The underside of a desktop turret's round base needs a lid that also carries the electronics and comes off downward with them. Datum: pan axis and desk plane; +y is the rear.
- Recess in the base: 143.4 across, z = 0.6 to 3.6, with a 6 wide key at +y that reaches in to radius 70.4.
- Five M3 threads in the base at radius 65.5, at 54° and every 72°. Nothing may stand below z = 0.6.
- A servo hangs down to z = 5 over the centre.
- Circuit board with 3.2 holes at (-40, -51), (16, -51), (16, -15) and (-25, -15). Pins stick out 2 below it.
- Three cords, one of 3 and two of 3.2, leave through an 18 mm hole in the rear wall at z = 19. A 10 N tug must not reach the board.
- 100 a year, no tooling.

A flat PLA disc, printed with everything standing up from it, needs neither tooling nor support. It is 142.8 across and 3 thick, so it fills the recess with 0.3 of play and stays 1.4 below the servo. Five countersunk holes keep the screw heads flush. Since five equal screws would allow five positions, a 6.6 notch takes the base's key and points the cords at their outlet.

Four posts lift the board by 6.6. Their 2.3 pilots go 8.6 deep for thread-forming screws and stop 1 mm above the underside.

The cords lie on a saddle 18 long, in line with the outlet. Its top is round, with a shallow groove for each cord, so that a tie pulled over it presses on all three; over a flat top it would miss the middle one. Two tunnels, 8 apart, take the ties.

CAD program (FreeCAD, mm):

```python
"""Floor plate."""

import FreeCAD as App
import Part
from FreeCAD import Vector
from math import cos, radians, sin

LEAD = 0.4  # lead-in chamfers
M3_CLEAR, M3_SINK_D = 3.4, 6.8
PILOT_29 = 2.3
BASE_Z = 0.6
DRUM_R = 73.5
DRUM_WALL = 3
BUTTRESSES, BUTTRESS_ANGLE = 5, 54
FLOOR_T = 3
FLOOR_R = 71.4
FLOOR_SCREW_R = 65.5
FLOOR_KEY_W = 6
FLOOR_Z = BASE_Z + FLOOR_T
SADDLE_Y, SADDLE_L, SADDLE_R, SADDLE_Z = 50, 18, 5, 11
TIE_W = 2.5
TIE_PITCH = 8
CORD_D, CAM_CABLE_D, CORD_SEAT_R, CORD_SPREAD = 3.2, 3, 6, 34
CORD_SEATS = [(CAM_CABLE_D, 90), (CORD_D, 90 - CORD_SPREAD), (CORD_D, 90 + CORD_SPREAD)]  # diameter and angle on the saddle: camera, USB, supply
BOARD_AT = Vector(-12, -33, FLOOR_Z + 6.6)
BOARD_HOLES = [(-28, -18), (28, -18), (28, 18), (-13, 18)]


def span(x0, x1, y0, y1, z0, z1):
    """A block between two corners."""
    return Part.makeBox(abs(x1 - x0), abs(y1 - y0), abs(z1 - z0), Vector(min(x0, x1), min(y0, y1), min(z0, z1)))


def polar(r, angle):
    return r * cos(radians(angle)), r * sin(radians(angle))


def floor_screws():
    return [polar(FLOOR_SCREW_R, BUTTRESS_ANGLE + k * 360 / BUTTRESSES) for k in range(BUTTRESSES)]


plate = Part.makeCylinder(FLOOR_R, FLOOR_T, Vector(0, 0, BASE_Z))
plate = plate.makeChamfer(LEAD, [e for e in plate.Edges if isinstance(e.Curve, Part.Circle)])
plate.rotate(Vector(0, 0, 0), Vector(0, 0, 1), 90)  # the seam falls in the key slot
plate = plate.cut(span(-FLOOR_KEY_W / 2 - 0.3, FLOOR_KEY_W / 2 + 0.3, DRUM_R - DRUM_WALL - 0.5, DRUM_R, 0, FLOOR_Z))

sink_depth = (M3_SINK_D - M3_CLEAR) / 2  # 90 degree countersink
for x, y in floor_screws():
    at = Vector(x, y, BASE_Z)
    plate = plate.cut(Part.makeCone(M3_SINK_D / 2, M3_CLEAR / 2, sink_depth, at))
    plate = plate.cut(Part.makeCylinder(M3_CLEAR / 2, FLOOR_T, at))

for x, y in BOARD_HOLES:
    top = BOARD_AT + Vector(x, y, 0)
    height = BOARD_AT.z - FLOOR_Z
    plate = plate.fuse(Part.makeCylinder(3.3, height, top - Vector(0, 0, height)))
    plate = plate.cut(Part.makeCylinder(PILOT_29 / 2, 8.6, top - Vector(0, 0, 8.6)))

# Crowned saddle, so that the ties press on every cord, with a groove for each cord and a tunnel for each tie
y0 = SADDLE_Y - SADDLE_L / 2
left, right = Vector(-SADDLE_R, y0, SADDLE_Z), Vector(SADDLE_R, y0, SADDLE_Z)
crown = Part.Arc(right, Vector(0, y0, SADDLE_Z + SADDLE_R), left).toShape()
sides = Part.makePolygon([left, Vector(-SADDLE_R, y0, FLOOR_Z), Vector(SADDLE_R, y0, FLOOR_Z), right])
saddle = Part.Face(Part.Wire([crown] + sides.Edges)).extrude(Vector(0, SADDLE_L, 0))
for d, angle in CORD_SEATS:
    x, z = polar(CORD_SEAT_R, angle)
    saddle = saddle.cut(Part.makeCylinder(d / 2, SADDLE_L + 2, Vector(x, y0 - 1, SADDLE_Z + z), Vector(0, 1, 0)))
for s in (-1, 1):
    y = SADDLE_Y + s * TIE_PITCH / 2
    saddle = saddle.cut(span(-1.5 * SADDLE_R, 1.5 * SADDLE_R, y - (TIE_W + 1) / 2, y + (TIE_W + 1) / 2, SADDLE_Z - 2.5, SADDLE_Z))

result = plate.fuse(saddle).removeSplitter()
Part.show(result)
```
